Top cover for a one-off driverless test vehicle. Engineers want to see the modules below without removing it. Datum: x from the centreline toward the left, y from the front face, in mm.

- It rests on aluminium walls 6 thick: the front one at y 0 to 6, the sides centred on x ±248. Nothing supports it at the tail, y 896.
- M3 threads in the wall tops: x 0 and ±186 at y 3; x ±248 at y 343 and 817.
- Operator panel, 123 x 99 cut-out, centred at (0, 623); keys are pressed with 10 N.
- Button box, 80 x 186, centred at (-213, 713), stands on a shelf level with the wall tops that reaches in to x -158.
- Antennas stand upright behind y 915.
- A hand may lean on it with 100 N. It isn't a load deck.
- Indoors, 5 to 35 °C.

Being seen through settles the material: clear polycarbonate, 5 mm thick, routed from sheet. It measures 510 x 912 mm and weighs 2.6 kg. It is soft, and I estimate that a hand's 100 N sinks the middle by 11 mm and the free rear edge by 28, which is still to be tested.

Polycarbonate grows more than the aluminium below it, by about 0.042 mm per metre and kelvin. Over 30 K that is 0.4 mm toward the front screws and 0.6 mm toward the rear ones. So only the two middle screws, in round 5 mm holes, place the lid. At the front it has open notches and at the rear 7 mm slots, each with 1.5 mm of travel. Screws with a shoulder 4 mm thick and 5 mm long hold it down without squeezing it. On a plain top they would have no play to do so: a sheet sold as 5 mm can be 5.25 thick, and the heads would then pinch it by 0.25 mm and keep it from sliding. So the top has a recess round each of the seven screws, 9 mm wide and 11 long in y, that leaves 4.7 mm under the head, and thus 0.3 mm of play. The 4.7 mm is routed as a height above the underside, so that it doesn't vary with the sheet.

A notch leaves 3 mm of gap on three sides of the button box. Its inner edge rests on 12 mm of the shelf. One rear slot comes within 4.5 mm of this notch, and the recess round it within 2.5.

The part in CadQuery (millimetres):

```python
"""Lid. It lies on three walls and on the button bracket. A hand's 100 N sinks its middle 11, a 10 N key press the panel 1."""

import cadquery as cq

WALL = 6
BODY_W = 510
FLOOR_W = 490
INSIDE = FLOOR_W / 2
SIDE_X = INSIDE + WALL / 2
LID_T, LID_L, LID_R = 5, 912, 2
LID_SCREW_X = (-186, 0, 186)
LID_SCREW_Y = (343, 817)
LID_HOLE, LID_SLOT = 5, 7  # the middle holes place the lid; in 30 K it grows 0.4 along the front notches and 0.6 along the rear slots
LID_RECESS, LID_SEAT = (11, 9), 4.7  # round each screw's head, and the height left under it: a 5 sheet can be 5.25 thick, and the 5 long shoulders would pinch it
LID_GAP = 3
NOTCH_R = 4
PANEL_Y = 623
PANEL_CUT, PANEL_CUT_R = (123, 99), 3  # cut-out of a 4 inch panel
BOX, BOX_X, BOX_Y = (80, 186, 55), -213, 713
NOTCH_X = BOX_X + BOX[0] / 2 + LID_GAP
LID_FRONT_SCREWS = [(x, WALL / 2) for x in LID_SCREW_X]
LID_MIDDLE_SCREWS, LID_REAR_SCREWS = [[(s * SIDE_X, y) for s in (-1, 1)] for y in LID_SCREW_Y]


def holes(points, d):
    return cq.Workplane("XY").pushPoints(points).circle(d / 2).extrude(LID_T)


def slots(points, length, width, z=0):
    return cq.Workplane("XY", origin=(0, 0, z)).pushPoints(points).slot2D(length, width, 90).extrude(LID_T)


def rounded_plate(x, y, width, length, r):
    return cq.Workplane("XY", origin=(x, y, 0)).rect(width, length).extrude(LID_T).edges("|Z").fillet(r)


lid = (
    rounded_plate(0, LID_L / 2, BODY_W, LID_L, LID_R)
    .cut(rounded_plate(NOTCH_X - BOX[0], BOX_Y, 2 * BOX[0], BOX[1] + 2 * LID_GAP, NOTCH_R))
    .cut(rounded_plate(0, PANEL_Y, *PANEL_CUT, PANEL_CUT_R))
    .cut(slots([(x, 0) for x in LID_SCREW_X], WALL + LID_SLOT, LID_HOLE))
    .cut(slots(LID_REAR_SCREWS, LID_SLOT, LID_HOLE))
    .cut(holes(LID_MIDDLE_SCREWS, LID_HOLE))
    .cut(slots(LID_FRONT_SCREWS + LID_MIDDLE_SCREWS + LID_REAR_SCREWS, *LID_RECESS, z=LID_SEAT))
)

result = lid
```
